A sewing head turns without end about its needle, so its thread supply has to ride along. The cone of thread stands beside the head, where there is nothing to fix it to. Something must reach across from the head's flat front plate.

1. Cone: 68 mm across its base, 128 mm long, 250 g, on a pin held by one M5 screw from behind the base.
2. Place: the base's centre is 41 mm in front of the plate's plane. The axis leans 20° away from that plane, so that the cone pulls off past the head.
3. The plate is 4 mm steel. Seen from the base's centre, it begins 98 mm toward the cone's tip and ends at 152 mm.
4. Pulling a cone off takes about 30 N.
5. Hands and thread brush past it all day.

One per machine, 150 a year.

A single strip with one bend can reach from the plate back to the cone's base. I cut it from 4 mm stainless 304, which needs no paint that hands and thread would wear off.

The foot is 22 mm wide and lies in the plate's plane under the cone, 125 mm long to the bend line. Two M4 screws, 18 mm apart, hold its far end. At the other end a bend of 70° turns the strip up, so that the seat stands square to the leaning axis.

The seat is a 64 mm disc, nearly as wide as the cone, with a 5.5 mm hole for the pin's screw. Its centre is 42 mm from the bend line, so the cone's 34 mm radius clears the inside of the bend by about 2 mm.

A 30 N pull gives about 2,300 N mm at the nearer screw. Across the hole that is 50 N/mm², well below yield.

Sharp edges and square corners would scratch hands and fray thread. So the foot's two corners have a 3 mm radius, and so have the inner corners between strip and seat, where thread could catch. The edges all round the outline are rounded by 0.5 mm, on the flat blank before it is bent. The holes' edges lie covered and are only deburred.

The part in CadQuery (millimetres):

```python
"""Cone bracket.

z = 0 is the front face of the head's plate, and z points into the head; x points away from the cone's tip.
The centre of the cone's base is at x = 0.6, z = -40.8.
"""

import math
import cadquery as cq

CONE_OUT = 42
CONE_T = 4
CONE_SWING, CONE_BEND = 20, -10                        # the cone points away from the head, so that it pulls off past it
CLEAR = {3: 3.4, 4: 4.5, 5: 5.5, 6: 6.6, 8: 9, 10: 11, 16: 17.5}       # clearance holes


def polar(radius, angle, centre=(0, 0)):
    return centre[0] + radius * math.cos(math.radians(angle)), centre[1] + radius * math.sin(math.radians(angle))


CONE_HOLES = [(-110, -6), (-128, -6)]
SEAT_CENTRE = polar(CONE_OUT, CONE_SWING - 90, (CONE_BEND, 0))
SEAT_UP = polar(1, CONE_SWING + 90)
SEAT_NORMAL = polar(1, CONE_SWING + 180)
CONE_SEAT = cq.Plane(
    origin=(SEAT_CENTRE[0], 0, SEAT_CENTRE[1]),
    xDir=(SEAT_UP[0], 0, SEAT_UP[1]),
    normal=(SEAT_NORMAL[0], 0, SEAT_NORMAL[1]),
)


def make_cone_bracket():
    inner, outer = CONE_T, 2 * CONE_T                  # radii of the bend
    turn = 90 - CONE_SWING
    middle = CONE_SWING + turn / 2
    centre = (CONE_BEND - outer * math.tan(math.radians(turn / 2)), -outer)
    end = CONE_HOLES[1][0] - 7

    strip = (
        cq.Workplane("XZ", origin=(0, 6, 0))
        .moveTo(end, 0)
        .lineTo(*polar(outer, 90, centre))
        .threePointArc(polar(outer, middle, centre), polar(outer, CONE_SWING, centre))
        .lineTo(*SEAT_CENTRE)
        .lineTo(*polar(CONE_T, CONE_SWING + 180, SEAT_CENTRE))
        .lineTo(*polar(inner, CONE_SWING, centre))
        .threePointArc(polar(inner, middle, centre), polar(inner, 90, centre))
        .lineTo(end, -CONE_T)
        .close()
        .extrude(22)
    )
    seat = cq.Workplane(CONE_SEAT).circle(32).extrude(CONE_T)
    seat_hole = cq.Workplane(CONE_SEAT).circle(CLEAR[5] / 2).extrude(CONE_T)
    foot_holes = cq.Workplane("XY").pushPoints(CONE_HOLES).circle(CLEAR[4] / 2).extrude(-CONE_T)

    bracket = strip.union(seat).cut(seat_hole)
    # hands and thread brush past: the corners of foot and seat are rounded, then the edges
    bracket = (
        bracket.edges()
        .filter(lambda e: abs(e.Length() - CONE_T) < 0.01 and abs(e.Center().y) > 5)
        .fillet(3)
    )
    bracket = bracket.edges("|Y").edges("<X").fillet(0.5)      # runs on from the foot's end, all round both faces
    return bracket.cut(foot_holes)


result = make_cone_bracket()
```
